Builders push the horn onto a micro servo with up to 40 N, and the load arrives at the underside of its angle sensor. The cap closes the case below and must carry it. Heights z are from the cap's underside, x from the case's middle.

- Joins the body at z 5: outside 23.17 x 12.37, body's inside 20.97 x 10.17.
- Sensor, x 5.4: underside at z 10.4, flat to Ø8.6.
- Circuit board between them, underside z 6.5, x -1.2 to 10.25; 9.8 wide up to x 4.35, then 6.1. It needs support below.
- Motor, x -5.4: Ø10 can with flats at x -9.4 and -1.4, down to z 1.9, rear bearing Ø3.4 to z 1.4, tags to z 1.3.
- Three 1 mm wires leave at the +x end, stacked on edge from z 1.1. A tongue on the body closes their way out from above.
- Four screws from below at x ±10.1, y ±4.7: Ø1, heads Ø1.9 x 0.83, nothing proud.
- 200,000 a year.

Two posts take the push. They rise from the floor at x 5.4, pass about 0.3 mm beside the board's narrow part and end under the sensor's rim. About 2.6 mm² of overlap carries 40 N at 15 MPa, which ABS holds easily.

The cap is injection moulded and parted at its rim, with a 1.1 mm floor and 0.5 degree draft. Ribs reach z 6.3. They enter the body with 0.04 mm play to locate the cap, and all but the one at the motor's end stand 0.2 mm under the board. A low pad sits 0.2 mm below the motor's rear bearing.

The wires lie in a 1.05 mm slot that widens upward and flares at its mouth, so they can be laid in from above.

Corner reliefs 0.9 mm high hide the screw heads. With plain posts, only about half a millimetre of plastic would join the relief's top edge to the floor inside, so the posts have wider feet up to z 1.8, which nearly double that.

CAD program (CadQuery, mm):

```python
"""Bottom cap."""

from math import radians, tan
import cadquery as cq

CASE_L, CASE_W, CORNER_R = 23, 12.2, 0.4  # at the upper seam
WALL = 1.1
DRAFT = 0.5
LOWER_SEAM = 5
UPPER_SEAM = 15
SEAM_BREAK = 0.1
RELIEF_R, RELIEF_H, RELIEF_RAMP = 1, 0.9, 0.4
SPREAD = 2 * (UPPER_SEAM - LOWER_SEAM) * tan(radians(DRAFT))  # the lower seam is wider by the draft
GEAR_DECK = UPPER_SEAM - WALL  # underside of the body's deck
OUTPUT_X, PIN_CENTRES = 5.4, 5.7
MOTOR_CENTRES = 5.1
PIN_X = OUTPUT_X - PIN_CENTRES
MOTOR_X = PIN_X - MOTOR_CENTRES
SCREW_X = 10.1
SCREW_Y = 4.7
SCREW_HOLE_D = 1.2
POST_R, POST_FOOT_R, POST_FOOT_TOP = 1.45, 1.9, 1.8
RIB_T = 1.2
RIB_REACH = 1.2
END_RIB_REACH = 1
SEAM_PLAY, LEAD_IN = 0.04, 0.3
ROOM_R, FLOOR_R = 0.28, 0.25
POT_POST_W, POT_POST_Y = 1.6, 3.3
MOTOR_FLATS = 8
MOTOR_L = 12
MOTOR_SEAT_D = 10.3
MOTOR_TAIL_D = 3.4
MOTOR_TAIL_H = 0.5
MOTOR_TAIL_GAP = 0.2
POT_H = 3.5
BOARD_Z = 6.5
BOARD_PLAY = 0.2
BOARD_RIB_X = -0.75
RIB_TOP = BOARD_Z - BOARD_PLAY
LEAD_D, LEAD_Z, SLOT_W = 1, 1.6, 1.05
SLOT_Z0 = LEAD_Z - LEAD_D / 2
ON = (True, True, False)


def mirrored(x, y):
    return [(i * x, j * y) for i in (1, -1) for j in (1, -1)]


SCREWS = mirrored(SCREW_X, SCREW_Y)


def drafted(sketch, z, height):
    """Prisms of the sketch whose sides lean in by the draft, away from the sketch."""
    plane = cq.Plane(origin=(0, 0, z), xDir=(1, 0, 0), normal=(0, 0, height))
    return cq.Workplane(plane).placeSketch(sketch).extrude(abs(height), taper=DRAFT)


def case_outline(spread=0):
    return cq.Sketch().rect(CASE_L + spread, CASE_W + spread).vertices().fillet(CORNER_R)


def corner_blocks(r, height):
    """The four corners of the case, each rounded with r about its screw."""
    size = 4 * POST_FOOT_R
    return (
        cq.Workplane()
        .pushPoints(mirrored(SCREW_X - r + size / 2, SCREW_Y - r + size / 2))
        .rect(size, size)
        .extrude(height)
        .edges("|Z")
        .fillet(r)
    )


def room_outline(spread=0, post_r=POST_R):
    """The inside of the case, between its walls and screw posts."""
    size = 4 * POST_FOOT_R
    return (
        cq.Sketch()
        .rect(CASE_L + spread - 2 * WALL, CASE_W + spread - 2 * WALL)
        .push(mirrored(SCREW_X - post_r + size / 2, SCREW_Y - post_r + size / 2))
        .rect(size, size, mode="s")
        .reset()
        .vertices("not (>X or <X or >Y or <Y)")
        .fillet(post_r)
        .reset()
        .vertices(">X or <X or >Y or <Y")
        .fillet(ROOM_R)
        .reset()
    )


def motor_seat(depth):
    """A shallow hollow in each side wall gives the motor its play"""
    r = MOTOR_SEAT_D / 2
    cone = cq.Solid.makeCone(
        r,
        r - depth * tan(radians(DRAFT)),
        depth,
        cq.Vector(MOTOR_X, 0, LOWER_SEAM),
        cq.Vector(0, 0, -1),
    )
    flats = cq.Workplane(origin=(MOTOR_X, 0, 0)).box(MOTOR_FLATS / 2, 2 * MOTOR_SEAT_D, 2 * LOWER_SEAM + 1)
    return cq.Workplane(obj=cone).intersect(flats)


def lead_slot(x, length):
    """It widens all the way up, and flares between the ribs' tops to lead the wires in."""
    throat = SLOT_W / 2 + (RIB_TOP - SLOT_Z0) * tan(radians(DRAFT))
    side = [(SLOT_W / 2, SLOT_Z0), (throat, RIB_TOP - 2 * LEAD_IN), (throat + LEAD_IN, RIB_TOP)]
    return (
        cq.Workplane("YZ", origin=(x, 0, 0))
        .polyline(side + [(-y, z) for y, z in reversed(side)])
        .close()
        .extrude(length)
    )


slope = 2 * tan(radians(DRAFT))
end_x, side_y = (CASE_L + SPREAD) / 2 - WALL, (CASE_W + SPREAD) / 2 - WALL

# They enter the body and stand close under the board; the lead's slot parts the one at the output end
feet = (
    cq.Sketch()
    .push([(BOARD_RIB_X, side * (side_y - RIB_REACH / 4)) for side in (1, -1)])
    .rect(RIB_T, 1.5 * RIB_REACH)
    .push([(-(end_x - END_RIB_REACH / 4), 0)])
    .rect(1.5 * END_RIB_REACH, RIB_T)
    .push([(end_x - END_RIB_REACH / 4, 0)])
    .rect(1.5 * END_RIB_REACH, SLOT_W + 2 * RIB_T)
    .reset()
)
ribs = drafted(feet, WALL, RIB_TOP - WALL)

spigot = (
    cq.Workplane(origin=(0, 0, LOWER_SEAM))
    .box(2 * (end_x - SEAM_PLAY), 2 * (side_y - SEAM_PLAY), RIB_TOP - LOWER_SEAM, centered=ON)
    .edges(">Z")
    .chamfer(LEAD_IN)
    .union(cq.Workplane().box(CASE_L, CASE_W, LOWER_SEAM, centered=ON))
    .intersect(ribs)
)

# Two posts pass beside the board and stand under the potentiometer: they take a push on the horn
feet = (
    cq.Sketch()
    .push([(OUTPUT_X, side * (POT_POST_Y + side_y) / 2) for side in (1, -1)])
    .rect(POT_POST_W, side_y - POT_POST_Y)
    .reset()
)
ties = (
    cq.Sketch()
    .push([(OUTPUT_X, side * side_y) for side in (1, -1)])
    .rect(POT_POST_W, WALL)
    .reset()
)
posts = (
    drafted(feet, WALL, GEAR_DECK - POT_H - WALL)
    .faces(">Z")
    .edges(">Y or <Y")
    .chamfer(LEAD_IN)
    .union(drafted(ties, WALL, LOWER_SEAM - WALL))
)

cap = drafted(case_outline(SPREAD), LOWER_SEAM, -LOWER_SEAM).faces(">Z").edges().chamfer(SEAM_BREAK)
# Corner reliefs for the screw heads
cap = cap.cut(corner_blocks(RELIEF_R, RELIEF_H))
cap = cap.faces("<Z").edges().filter(lambda e: e.Length() < CASE_W / 4).chamfer(RELIEF_RAMP)
cap = cap.faces("<Z").edges().filter(lambda e: e.Length() > CASE_W / 4).chamfer(SEAM_BREAK)
cap = cap.cut(drafted(room_outline(SPREAD), LOWER_SEAM, POST_FOOT_TOP - LOWER_SEAM))
# The floor is rounded all about
foot_spread = SPREAD - slope * (LOWER_SEAM - POST_FOOT_TOP)
cap = cap.cut(
    drafted(room_outline(foot_spread, POST_FOOT_R), POST_FOOT_TOP, WALL - POST_FOOT_TOP)
    .faces("<Z")
    .edges()
    .fillet(FLOOR_R)
)
cap = cap.cut(motor_seat(LOWER_SEAM - POST_FOOT_TOP + FLOOR_R))
cap = cap.union(spigot).union(posts)
# A pad stands close under the motor's rear bearing
cap = cap.union(
    cq.Workplane(origin=(MOTOR_X, 0, WALL))
    .circle(MOTOR_TAIL_D / 2)
    .extrude(GEAR_DECK - MOTOR_L - MOTOR_TAIL_H - MOTOR_TAIL_GAP - WALL)
)
# Slot for the lead
cap = cap.cut(lead_slot(end_x - WALL, 3 * WALL))
cap = cap.cut(cq.Workplane().pushPoints(SCREWS).circle(SCREW_HOLE_D / 2).extrude(LOWER_SEAM))

result = cap
```
